This is the running surface of a hospital robot's drive wheel.
- Wheel diameter over the tread: 170 mm, since the axle is 85 mm above the floor.
- The aluminium rim is 154 mm in diameter and 41 mm wide, measured inboard from its outer face. Its wall is at least 8 mm thick.
- Inboard of the rim follows a hub cover, 153.6 mm in diameter and 5 mm wide. It must still come off along the axle.
- A fixed bracket stands 49 mm inboard of the rim's outer face.
- Load up to 942 N; torque up to 20 N m both ways.
- Wet floors with detergent; the machine turns on the spot many times a night.
- 4,000 a year.

Turning on the spot scrubs the tread sideways, so the tyre must neither creep round the rim nor walk off it. I mould it in TPU directly over the finished hub, whose rim is knurled, degreased and primed first.

The torque itself is mild: 20 N m at a 77 mm radius is 260 N, spread over nearly 20,000 mm² of rim. The bond can carry that. In case it ages, the knurl keeps the tyre from creeping round, and two inner rings 6 mm wide and 2 mm deep fill grooves in the rim and lock the tyre sideways.

The tread is 8 mm thick, which is simply what remains between rim and floor. It is 46 mm wide: it covers the joint between rim and hub cover and stays 3 mm off the bracket. The cover is 0.2 mm smaller in radius than the tyre's bore, so it slides out. Both tread edges are rounded to 5 mm.

The part in build123d (millimetres):

```python
"""Tyre. z runs outward along the axle from the bracket; the rim's outer face lies at z = 49. The rim's knurl is not drawn."""

from build123d import *

WHEEL_D, WHEEL_S, HUB_D = 170, (3, 49), 154
TYRE_LOCKS, TYRE_LOCK = (22, 37), (6, 2)  # two grooves in the rim


def shape(points, r=0):
    """A flat polygon; r rounds its corners (one radius, or one a corner)."""
    with BuildSketch(mode=Mode.PRIVATE) as sk:
        Polygon(*(points if sum(a[0] * b[1] - a[1] * b[0] for a, b in zip(points, points[1:] + points[:1])) > 0 else points[::-1]), align=None)
        for point, radius in zip(points, r if isinstance(r, list) else [r] * len(points)):
            if radius:
                fillet(sk.vertices().sort_by_distance((*point, 0))[0], radius)
    return sk.face()


def lathe(profile, r=0):
    """A half section (radius, z), ready to revolve about z."""
    return Plane.XZ * shape(profile, r)


def tube(outside, bore, z0, z1):
    return lathe([(bore / 2, z0), (outside / 2, z0), (outside / 2, z1), (bore / 2, z1)])


def tyre_locks():
    return [Solid.revolve(tube(HUB_D, HUB_D - 2 * TYRE_LOCK[1], s, s + TYRE_LOCK[0]), 360, Axis.Z) for s in TYRE_LOCKS]


with BuildPart() as p:
    revolve(lathe([(HUB_D / 2, WHEEL_S[0]), (WHEEL_D / 2, WHEEL_S[0]), (WHEEL_D / 2, WHEEL_S[1]), (HUB_D / 2, WHEEL_S[1])], [0, 5, 5, 0]), Axis.Z)
    add(tyre_locks())

result = p.part
```
